Please design the fixed body of a spring-buffered suction cup holder. Measure from its mouth.
- Outside: M18 x 1 for two lock nuts, which clamp a 10 mm plate at 15 N·m while a spanner holds the body.
- Rod: nickel-plated steel, 13.92 mm, in greased sliding contact. It reaches 4 mm deep at rest and 24 mm at full stroke. Its head has a 0.5 mm root radius and stops on the mouth.
- Stem: hexagonal, 9.9 mm across flats. It leaves through the far end and may turn no more than 2° either way.
- Spring: 13.3 ± 0.25 mm outside, seated at 32.5 mm, up to 9 N.
- Port cap: lands on the far face at 35 mm with 40 N.

A sideways knock puts 336 N on the mouth and 186 N on the far guide; the plate starts up to 19 mm in. The hall is dry, with flour dust. We need 4,000 a year at low cost.

The body has to be mount, bearing and spring housing at once. A 14 mm bore leaves about 1.4 mm under the thread and 1 mm under the 16 mm spanner flats, so a bush has no room. I use C360 brass, which runs directly against the plated rod. The knock gives 336/(13.92 × 3.3) = 7 MPa at the mouth.

It is turned, bored and threaded from bar, and nickel plated outside only, so the bearing stays bare brass.

The 2.5 mm end wall seats the spring and guides the stem. Its 10 mm hexagon is broached through a turned pilot and leaves 0.1 mm across the flats, about 1.1° of turn each way.

The flats are 7 mm long at the mouth, clear of the clamped length. A 0.5 mm chamfer in the bore clears the radius under the rod's head. At the plate, clamping and knock put 4,200/67 + 336 × 16.9/238 = 87 MPa on the thread core.

The part in FreeCAD (millimetres):

```python
"""Sleeve. Mounting thread M18 x 1."""

import FreeCAD as App
import Part
from FreeCAD import Vector
from math import cos, pi, radians, sin, tan

mount_pitch = 1  # metric fine thread of sleeves and nuts, ISO 261
thread_lead = 0.7  # chamfer at the start of a thread, in pitches
edge = 0.3  # edge break and lead-in
fine_edge = 0.2  # the same beside narrow seats
drill_point = 118
sleeve_flat_length = 7
end_wall = 2.5  # of the sleeve: it guides the stem and seats the spring
root_round = 0.5  # between a rod and its head; the sleeve's mouth is chamfered as much
sleeve_d, sleeve_length, sleeve_flats, sleeve_tail = 18, 35, 16, 1
rod_d = 14
stem_flats = 10


def half_section(points):
    """The face inside (radius, z) points, in the XZ plane."""
    corners = [Vector(r, 0, z) for r, z in points]
    return Part.Face(Part.makePolygon(corners + corners[:1]))


def hexagon(flats):
    radius = flats / 2 / cos(pi / 6)
    corners = [Vector(radius * cos(i * pi / 3), radius * sin(i * pi / 3), 0) for i in range(6)]
    return Part.Face(Part.makePolygon(corners + corners[:1]))


def flat_cuts(flats, height):
    """What two spanner flats take off a round."""
    return [Part.makeBox(flats, flats, height, Vector(-flats / 2, y, 0))
            for y in (flats / 2, -1.5 * flats)]


d = sleeve_d
length = sleeve_length
flats = sleeve_flats
tail = sleeve_tail
bore = rod_d
guide = stem_flats

floor, lead, pilot = length - end_wall, thread_lead * mount_pitch, guide / 2 - edge
part = half_section([
    (bore / 2 + root_round, 0), (d / 2 - lead, 0), (d / 2, lead), (d / 2, length - tail), (d / 2 - tail, length),
    (guide / 2 + fine_edge, length), (pilot, length - fine_edge - edge),
    (pilot, floor + 2 * edge / tan(radians(drill_point / 2))), (guide / 2 + edge, floor),
    (bore / 2, floor), (bore / 2, root_round)]).revolve(Vector(0, 0, 0), Vector(0, 0, 1), 360)
part = part.cut(hexagon(guide).extrude(Vector(0, 0, length)))
part = part.cut(flat_cuts(flats, sleeve_flat_length))

result = part.removeSplitter()
Part.show(result)
```
